Two parallel members carry the belts of a short conveyor; design one. The datum is its mid-length, at the height of the roller shafts.

- Roller axes lie at x = ±515 mm; flanges are 87 mm across. One roller moves 1.5 mm inward, only while the belt is fitted.
- The belt's inner faces run 42 mm above and below the datum. The upper run slides on a plastic strip 2 mm thick, whose foot needs an 8 mm slot along the top.
- The strip grows with heat, and is held at x = 0 by a 4 mm pin.
- End stands fasten to one side with M6 at x = ±450, 20 mm up, and x = ±420, 20 mm down.
- Cylinders and sensors attach to the sides at positions set on site.
- Load: about 100 N at mid-span.
- 60 a year.

The beam has to lie inside the belt's loop. With the strip on top, 40 mm remain above the datum; below, 40 mm leaves 2 mm to the returning belt. An extruded 40 x 80 mm profile in 6063-T6 fits exactly.

It has two slots in each side, 20 mm above and below the middle, just where the stands' screws lie. They also let cylinders and sensors slide. The top slot takes the strip's foot.

Sawn to 940 mm, the beam clears each roller flange by 1.5 mm in service. At the fitting position one flange just reaches it, so the belt must not run there.

One hole of 3.98 mm, reamed through the top slot's floor at mid-length, holds the pin with a press fit. The strip can then grow towards both ends.

Bending is slight: 100 N on an 870 mm span gives about 0.02 mm.

CAD program (build123d, mm):

```python
"""Conveyor beam. The origin is the brief's datum, but the length (the brief's x) runs along z here, and y points up."""

import functools
from build123d import *

UP = (0, 0, 1)
RIGHT = (1, 0, 0)
REAR = (0, 1, 0)
TIGHT = 0.02


def at(x=0, y=0, z=0, up=UP, along=None):
    """A place: the piece's z points up, its x along."""
    return Plane((x, y, z), along or (REAR if up[0] else RIGHT), up).location


def grid(dx, dy, x=0, y=0):
    """The corners of a rectangle, or the ends of a line."""
    return sorted({(x + i * dx / 2, y + j * dy / 2) for i in (-1, 1) for j in (-1, 1)})


def boss(d, z0, z1, spots=((0, 0),), on=Pos(), mode=Mode.ADD):
    with Locations(*[on * Pos(x, y, z0) for x, y in spots]):
        Cylinder(d / 2, z1 - z0, align=(Align.CENTER, Align.CENTER, Align.MIN), mode=mode)


def bore(d, z0, z1, spots=((0, 0),), on=Pos()):
    boss(d, z0, z1, spots, on, Mode.SUBTRACT)


def holes(d, spots):
    with Locations(*spots):
        Circle(d / 2, mode=Mode.SUBTRACT)


CELL = 40  # 40 series profile, slot 8
SLOT, LIP, SLOT_DEEP, SLOT_WIDE, CORE = 8.2, 4.5, 12.2, 20, 6.8
BEAM_LENGTH = 940


def t_slots(x, y, angles, closed=()):
    """The slots of one 40 mm cell; 0 degrees opens toward +y, and a closed one is only a void."""
    face, lip, floor = CELL / 2, CELL / 2 - LIP, CELL / 2 - SLOT_DEEP
    room = [(SLOT_WIDE / 2, lip), (SLOT_WIDE / 2, SLOT_WIDE / 2 + 2), (floor - 2, floor)]
    for angle in (*angles, *closed):
        half = [(SLOT_WIDE / 2, face - 1.5), *room[1:]] if angle in closed else [(SLOT / 2, face), (SLOT / 2, lip), *room]
        with Locations(Location((x, y), angle)):
            Polygon(*half[::-1], *[(-u, v) for u, v in half], align=None, mode=Mode.SUBTRACT)
    holes(CORE, [(x, y)])
    with Locations(*grid(30, 30, x, y)):
        Rectangle(5.5, 5.5, mode=Mode.SUBTRACT)


@functools.cache
def beam_section():
    with BuildSketch() as section:
        RectangleRounded(CELL, 2 * CELL, 1.5)
        t_slots(0, CELL / 2, (0, 90, 270), (180,))
        t_slots(0, -CELL / 2, (90, 180, 270), (0,))
    return section.sketch


with BuildPart() as beam:
    extrude(beam_section(), BEAM_LENGTH / 2, both=True)
    bore(4 - TIGHT, CELL / 2, CELL, on=at(up=REAR))  # for the wear strip's pin

result = beam.part
```
